Two of these hang under a transfer cart's deck, one before and one behind a rocking front axle, and hold its trunnions. Positions are from the pivot axis.

- Trunnion: 95 mm spigot, with a flange for six M12 screws on a 125 mm circle.
- Upward load at the pivot: 85 kN a plate at crane set-down.
- Deck underside: 188 above.
- Two longitudinal beams, 120 wide and 160 high, lie under the deck at 605 to each side. They take the load.
- Two cable pipes, 48.3 in diameter, lie under the deck at 500 to each side.
- Gear units rock with the axle by 1.5°. Their round necks, 170 across, are centred 320 to each side and 74 below the axis.
- It becomes part of a steel frame, indoors. 120 a year.

The plate is a short beam: the trunnion pushes up in the middle and the longitudinals hold it down at each side. I cut it from 20 mm S355 by laser. It drops over beams and pipes through notches in its top edge, with 35 mm shoulders bearing up under the beams.

A neck's top reaches about 20 mm above the axis when the axle rocks, so the lower edge runs at 28 there and drops to a lobe 85 below the axis round the bore. Where the lobe ends, 220 from the middle, the plate is 160 high. It sees 42.5 kN x 385 mm = 16.4 kNm on 85 cm³, or 192 MPa without the deck's help. Corners of 60 mm radius soften that change.

The 95 mm bore is machined after cutting, since it locates the trunnion, and chamfered on the side where the spigot enters. The M12 holes are tapped in the plate.

CAD program (CadQuery, mm):

```python
"""Pivot plate. Heights (the sketch's y) are from the floor, so the pivot axis lies at y = 350."""

import cadquery as cq

DECK_TOP = 550
DECK_T = 12
UNDER = DECK_TOP - DECK_T
BEAM_W = 120
BEAM_H = 160
BEAM_R = 20
FRONT_BEAM_Y = 605
BEAM_BOTTOM, WELD_GAP = UNDER - BEAM_H, 0.5
CONDUIT_D = 48.3
CONDUIT_Y = 500
PIVOT_Z = 350
PIVOT_PLATE_T = 20
PIVOT_LOBE = 85
PIVOT_SHOULDER_H = 35
PIVOT_SPIGOT_D = 95
PIVOT_SCREWS = 6
PIVOT_CIRCLE = 125
REDUCER_Y = 320


def notches(beam_ys, conduit_ys):
    """What a cross plate loses at its top edge, to drop over beams and conduits."""
    beams = (
        cq.Workplane("XY")
        .pushPoints([(y, UNDER) for y in beam_ys])
        .rect(BEAM_W + 2 * WELD_GAP, 2 * BEAM_H)
        .extrude(PIVOT_PLATE_T)
        .edges("|Z")
        .fillet(BEAM_R)
    )
    conduits = (
        cq.Workplane("XY")
        .pushPoints([(y, UNDER) for y in conduit_ys])
        .slot2D(2 * CONDUIT_D, CONDUIT_D + WELD_GAP, 90)
        .extrude(PIVOT_PLATE_T)
    )
    return beams.union(conduits)


def mirrored(half):
    """A whole outline from its right half."""
    return [*half, *[(-y, z) for y, z in reversed(half)]]


# Its shoulders bear up under the front beams, and its lower edge rises over the reducers' necks.
openings, shoulder = notches((-FRONT_BEAM_Y, FRONT_BEAM_Y), (-CONDUIT_Y, CONDUIT_Y)), BEAM_BOTTOM - PIVOT_SHOULDER_H
edge = [(PIVOT_LOBE, PIVOT_Z - PIVOT_LOBE), (REDUCER_Y - 100, BEAM_BOTTOM), (REDUCER_Y + 130, BEAM_BOTTOM), (CONDUIT_Y, shoulder)]
piece = (
    cq.Workplane("XY")
    .polyline(mirrored([*edge, (FRONT_BEAM_Y + 20, shoulder), (FRONT_BEAM_Y + 20, UNDER)]))
    .close()
    .extrude(PIVOT_PLATE_T)
    .edges("|Z")
    .filter(lambda e: abs(e.Center().x) < FRONT_BEAM_Y)
    .fillet(60)
    .cut(openings)
)
piece = (
    piece.faces(">Z")
    .workplane(origin=(0, PIVOT_Z, PIVOT_PLATE_T))
    .hole(PIVOT_SPIGOT_D)
    .polarArray(PIVOT_CIRCLE / 2, 0, 360, PIVOT_SCREWS)
    .hole(12)
)

result = piece.edges(cq.selectors.NearestToPointSelector((0, PIVOT_Z, PIVOT_PLATE_T))).chamfer(1)
```
